Between the two lapped steel faces of a coating head, each 120 x 36 mm, this part keeps a slot 0.2 mm high and 100 mm wide open at the front and seals the back and both ends against ink at up to 2 bar. Taking x from mid-length and y back from the lips, it must leave free a manifold groove that covers x ±50 and y 15 to 21 and has 3 mm end radii, and the whole way from there to the lips. Two 4 mm dowels pass through it at (±54, 30), and four M4 screws, 1.5 kN each, at (±56, 23.5) and (±30, 31.5). No edge may stand past the lips or the ends. It is taken out and washed in solvent after every ink. Yearly need: 200.

A spacer that sets a 0.2 mm slot can't creep under the screws or swell in solvent, which rules out plastic film. I use 316L sheet, laser-cut from 0.3 mm and lapped on both sides to 0.2 mm; the lapping also takes off the burr, which would hold the faces apart.

The shape is a C. Its opening is 100 mm wide and 21 mm deep, with 3 mm corners that follow the groove's rim. That leaves legs 9.9 mm wide and a back 14.9 mm wide as sealing faces.

Only the dowels locate it, in a 4.1 mm hole and a slot of that width, so it can shift about 0.05 mm each way. The outline is set in 0.1 mm all round, more than that play, and no edge reaches past the lips. The screw holes are 4.8 mm, so the screws never push the shim sideways. The narrowest web, outside the leg screws, is 1.5 mm.

The model, in build123d:

```python
"""Shim. Seals the back and both ends; its opening follows the manifold's rim and forms the slot."""

from build123d import *

LENGTH = 120
DEPTH = 36
SLOT_WIDTH = 100
SLOT_LAND = 15  # from the lips to the manifold
SHIM_THICK = 0.2  # the slot's height
SHIM_HOLE_D = 4.8  # clears the screws
SHIM_PIN_D = 4.1  # locates it on the dowels
SHIM_SETBACK = 0.1  # more than its play, so that no edge stands past the lips or the ends
DOWEL_X, DOWEL_Y = 54, 30
DOWEL_PLACES = [(-DOWEL_X, DOWEL_Y), (DOWEL_X, DOWEL_Y)]
DOWEL_FLOAT = 1  # the second dowel has slots, so that the two can't bind
LEG_SCREW_X, LEG_SCREW_Y = 56, 23.5
BACK_SCREW_X, BACK_SCREW_Y = 30, 31.5
SCREW_PLACES = [(-LEG_SCREW_X, LEG_SCREW_Y), (-BACK_SCREW_X, BACK_SCREW_Y),
                (BACK_SCREW_X, BACK_SCREW_Y), (LEG_SCREW_X, LEG_SCREW_Y)]
MANIFOLD_WIDTH = 6


def dowel_seats(d):
    """A round hole for the first dowel and a slot for the second."""
    with BuildSketch() as seats:
        with Locations(DOWEL_PLACES[0]):
            Circle(d / 2)
        with Locations(DOWEL_PLACES[1]):
            SlotCenterToCenter(DOWEL_FLOAT, d)
    return seats.sketch


with BuildPart() as shim:
    with BuildSketch() as outline:
        with Locations((0, DEPTH / 2)):
            Rectangle(LENGTH - 2 * SHIM_SETBACK, DEPTH - 2 * SHIM_SETBACK)
        Rectangle(SLOT_WIDTH, SLOT_LAND + MANIFOLD_WIDTH, align=(Align.CENTER, Align.MIN), mode=Mode.SUBTRACT)
        fillet(outline.vertices().group_by(Axis.Y)[1], MANIFOLD_WIDTH / 2)
        with Locations(*SCREW_PLACES):
            Circle(SHIM_HOLE_D / 2, mode=Mode.SUBTRACT)
        add(dowel_seats(SHIM_PIN_D), mode=Mode.SUBTRACT)
    extrude(amount=SHIM_THICK)

result = shim.part
```
